- Closes the rear of a servo motor's sheet hood, and hangs that hood on the machine.
- Datum: the end face of the beam, on the motor's axis. Distances run outward from that face, and up or down from the axis.
- Support: two M5 threads in the rear of the motor's mounting plate, 10 mm out, 46 mm above and below the axis.
- Hood: weighs about 0.8 kg and stays joined to this part. Its front sheet covers 112 to 205 mm out, from 95 mm below to 74 mm above, and a band 27 to 74 mm above from 24 mm out. Its top wall meets this part's plane along its length. Its outer wall does so only from 27 mm above; lower down it recedes.
- Motor: its back lies 2 mm before this plane.
- Cables: one bought grommet for a 32 mm hole in 2 mm sheet, 175 mm out, 48 mm up.
- Coolant mist. 120 a year.

With the motor only 2 mm away, this part must be flat, with its screw heads outside. It is laser cut from 2 mm DC01, the thickness the grommet's groove asks for.

The outline repeats the hood's front, so the two sheets enclose the cables between them. Its outer lower corner is stepped in by 25 mm, where the hood's wall recedes.

A tab 112 mm high runs behind the motor to the mounting plate and takes both M5 screws. The hood's 8 N hang about 140 mm from them and the sheet's own 4 N about 90 mm, together a moment of 1.5 N m. The upright sheet carries this in its own plane, where it is stiff, and the screws share it over 92 mm: 16 N each. The hood's weight also hangs about 60 mm before the sheet and twists the tab with 0.5 N m, which makes only some 3 MPa. The hood therefore needs no second bracket.

The part in CadQuery (millimetres):

```python
"""Hood back, drawn lying flat: x = 0 is the beam's end face and -x runs outward, y = 0 is the height of the motor's axis and +y runs up, and z = 0 is the face toward the motor."""

import cadquery as cq

CLEAR = {3: 3.4, 4: 4.5, 5: 5.5, 6: 6.6, 8: 9, 12: 13.5}  # ISO 273, medium
SHEET = 2
END_T = 20
HOOD_OUTLINE = [(-205, -95), (-112, -95), (-112, 27), (-24, 27), (-24, 74), (-205, 74)]
HOOD_HOLE_Y = 46
HOOD_FEED = (-175, 48)
HOOD_FEED_D = 32
HOOD_STEP = 25
HOOD_STEP_Y = (-33, 27)


def pair(half, about=0):
    return about - half, about + half


def oblong(xs, ys):
    return [(xs[0], ys[0]), (xs[1], ys[0]), (xs[1], ys[1]), (xs[0], ys[1])]


(left, low), (near, far) = HOOD_OUTLINE[0], HOOD_STEP_Y
flange = (
    cq.Workplane("XY")
    .polyline(oblong((HOOD_OUTLINE[1][0], -2), pair(HOOD_HOLE_Y + 10)))
    .close()
    .extrude(-SHEET)
)
back = (
    cq.Workplane("XY")
    .polyline([(left, far), (left + HOOD_STEP, near), (left + HOOD_STEP, low), *HOOD_OUTLINE[1:]])
    .close()
    .extrude(-SHEET)
    .union(flange)
    .pushPoints([(-END_T / 2, y) for y in pair(HOOD_HOLE_Y)])
    .hole(CLEAR[5], SHEET)
    .pushPoints([HOOD_FEED])
    .hole(HOOD_FEED_D, SHEET)
)

result = back
```
